- Carries a clear plastic collection tray between two drawer slides.
- Datum: the face the tray stands on is z = 0; x = y = 0 at the tray's middle, y positive to the rear.
- Tray: 340 x 128 mm. Its floor has a tongue, 276 wide, that stands out 2.5 mm at front and rear, and an ear on each side, 24 wide, that reaches x = ±182 and has a 4.5 mm hole at x = ±175.5, y = -24. The tray's lower edges are chamfered 0.8 mm.
- Slides: inner faces at x = ±183.8, 27 mm high about z = 12, with M4 threads at y = ±45.
- Two fixed spring noses press up from below with 5 N each, at x = ±158, y = -34. They are 10 mm wide with a 2.5 mm radius, and must hold the carrier at 0, 40 and 80 mm forward.
- The instrument's floor is at z = -5.8.
- Load 5 kg with the tray, also when fully forward.
- Wet with salt water or methanol after a spill. 60 a year.

Spills end up here, so I use 304 stainless, 1.2 mm thick, laser-cut and bent. The section is a wide U: its sides stand 25.5 mm high against the slides, level with their tops, and have 4.5 mm holes for the M4 screws.

Four lugs, 16 mm high, take the tray between them with 0.6 mm play at front and rear. The gap between lugs is 278 mm, which lets the tray's tongue in with 1 mm play on each side. The ears centre the tray, with 0.6 mm play to the carrier's sides, and its chamfer clears the 1.2 mm radius inside the bends.

For the spring noses there are three slots on each side, 14 x 2.4 mm, at y = -34, 6 and 46. A 2.5 mm nose sinks 0.3 mm into them.

Holes of 5.4 mm at x = ±175.5, y = -24 take clinch nuts for the tray. They lie off the middle, so the tray fits only one way round. The nuts stand 2 mm below the sheet, within the 4.6 mm left there.

A 290 x 88 mm window saves 0.24 kg and leaves 39 mm strips beside the slides, where the load passes.

CAD program (CadQuery, mm):

```python
"""Carrier. Its floor is Z = 0; the four lugs take the tray between them."""

import cadquery as cq

T = 1.2  # steel sheet, bent at a radius of one thickness
BEND = 2 * T
WIDTH = 390
HALF = WIDTH / 2
M4_CLEAR = 4.5
CLINCH = {3: (4.2, 6.3, 1.5), 4: (5.4, 7.9, 2)}  # hole, body, height
TRAY_W = 340
TRAY_D = 128
TRAY_Y = -81
TRAY_Z = 15
LUG_W, LUG_H, LUG_PLAY = 31, 16, 0.6
LUG_SLOT = (12, 2.5, 160, 6.5)  # length, width, x, height
EAR_X = 175.5
EAR_Y = -105
CARRIER_WINDOW = (290, 88)
SLIDE_H = 27
SLIDE_W = 10
SLIDE_Z = 27
SLIDE_HOLES = 90
TRAVEL = 80
WASTE = 40  # how far forward the tray stands to catch waste
LEAF_X = 158
LEAF_Y = -115
LEAF_W = 10
DETENT_W = 2.4


def bent(plane, half, height):
    """Section of a sheet with both ends bent up, half wide to each side over its outer faces."""
    return (
        plane.moveTo(-half, height)
        .lineTo(-half, BEND - T)
        .tangentArcPoint((BEND, -BEND))
        .lineTo(half - BEND, -T)
        .tangentArcPoint((BEND, BEND))
        .lineTo(half, height)
        .lineTo(half - T, height)
        .lineTo(half - T, T)
        .tangentArcPoint((-T, -T))
        .lineTo(-half + BEND, 0)
        .tangentArcPoint((-T, T))
        .lineTo(-half + T, height)
        .close()
    )


side, end, high = HALF - T - SLIDE_W, TRAY_D / 2 + LUG_PLAY + T, SLIDE_Z + SLIDE_H / 2 - TRAY_Z

carrier = bent(cq.Workplane("XZ"), side, high).extrude(end - BEND, both=True)
for s in (-1, 1):
    plane = cq.Workplane("YZ", origin=(s * (TRAY_W - LUG_W) / 2, 0, 0))
    carrier = carrier.union(bent(plane, end, LUG_H).extrude(LUG_W / 2, both=True))

window = cq.Workplane("XY").rect(*CARRIER_WINDOW).extrude(-T).edges("|Z").fillet(10)
detents = (  # detents: collect, waste, out
    cq.Workplane("XY")
    .pushPoints([(s * LEAF_X, LEAF_Y - TRAY_Y + stop) for s in (-1, 1) for stop in (0, WASTE, TRAVEL)])
    .rect(LEAF_W + 4, DETENT_W)
    .extrude(-T)
    .edges("|Z")
    .fillet(0.5)
)
nuts = (  # nuts of the tray's screws
    cq.Workplane("XY")
    .pushPoints([(s * EAR_X, EAR_Y - TRAY_Y) for s in (-1, 1)])
    .circle(CLINCH[4][0] / 2)
    .extrude(-T)
)
lug_slots = (
    cq.Workplane("XZ", origin=(0, -end, 0))
    .pushPoints([(s * LUG_SLOT[2], LUG_SLOT[3]) for s in (-1, 1)])
    .slot2D(*LUG_SLOT[:2])
    .extrude(-T)
)
screws = (  # screws of the slides
    cq.Workplane("YZ")
    .pushPoints([(s * SLIDE_HOLES / 2, SLIDE_Z - TRAY_Z) for s in (-1, 1)])
    .circle(M4_CLEAR / 2)
    .extrude(side, both=True)
)

result = carrier.cut(window).cut(detents).cut(nuts).cut(lug_slots).cut(screws)
```
